- It holds a gripper's thumb bearing at the right height above a fixed eye, and so sets the play of a bevel gear.
- Below: the eye's flat top, 7 mm across. Above: the bearing's inner ring, 5.4 mm outside. They are nominally 4.5 mm apart, but each hand is measured and fitted singly.
- Through the middle: an axle of 4 mm, pushed in last, when the spacer can no longer be reached.
- Around it: a hub with a 7.8 mm bore that turns while the spacer stands still. The bearing's outer ring turns too.
- Clamped endways with about 500 N.
- Ten a year.

Two things settle the shape: it may touch only parts that stand still, and the axle must find its bore blind. A plain 5.4 mm sleeve would lie off centre in the 7.8 mm hub and block the axle. So the middle is a rim of 7.5 mm, which centres it within 0.15 mm, and the bore is 4.05 mm with broken edges.

At each end a nose of 5.4 mm stands 0.3 mm out of the rim. Only the noses are clamped, and the rim stays clear of the turning outer ring. Inside the broken edges each nose has about 7.3 mm2, so 500 N gives 68 MPa, which stainless 303 bears.

It is turned, then ground to the length measured for its own hand. That sets the gear play without loose shims.

The part in CadQuery (millimetres):

```python
"""Spacer. Its rim centres it in the hub until the shaft is through; only its two noses touch"""

import cadquery as cq

EDGE, BREAK = 0.3, 0.2  # how far each nose stands out of the rim; the bore's broken edges
WEB_T = 5
SHAFT_D = 4
JAW_BEARING, BEARING_TOP = (SHAFT_D, 9, 4), 11  # 684ZZ, static rating 225 N; it stands a little out of its wheel
RING_WALL = 0.7
LAND_D = SHAFT_D + 2 * RING_WALL
SPACER_D, SPACER_BORE = 7.5, 4.05  # rim and bore; the length is ground to the hand's measured parts, and sets the bevel gear's backlash
BEARING_SEAT = BEARING_TOP - JAW_BEARING[2]
UPPER_LAND = WEB_T / 2
SPACER_L = BEARING_SEAT - UPPER_LAND

length = SPACER_L

rim = cq.Workplane("XY").workplane(offset=EDGE).circle(SPACER_D / 2).extrude(length - 2 * EDGE)

spacer = (
    cq.Workplane("XY")
    .circle(LAND_D / 2)
    .extrude(length)
    .union(rim)
    .faces(">Z")
    .workplane()
    .hole(SPACER_BORE)
)
bore = spacer.edges("%CIRCLE").edges(cq.selectors.RadiusNthSelector(0))
spacer = bore.chamfer(BREAK)

result = spacer
```
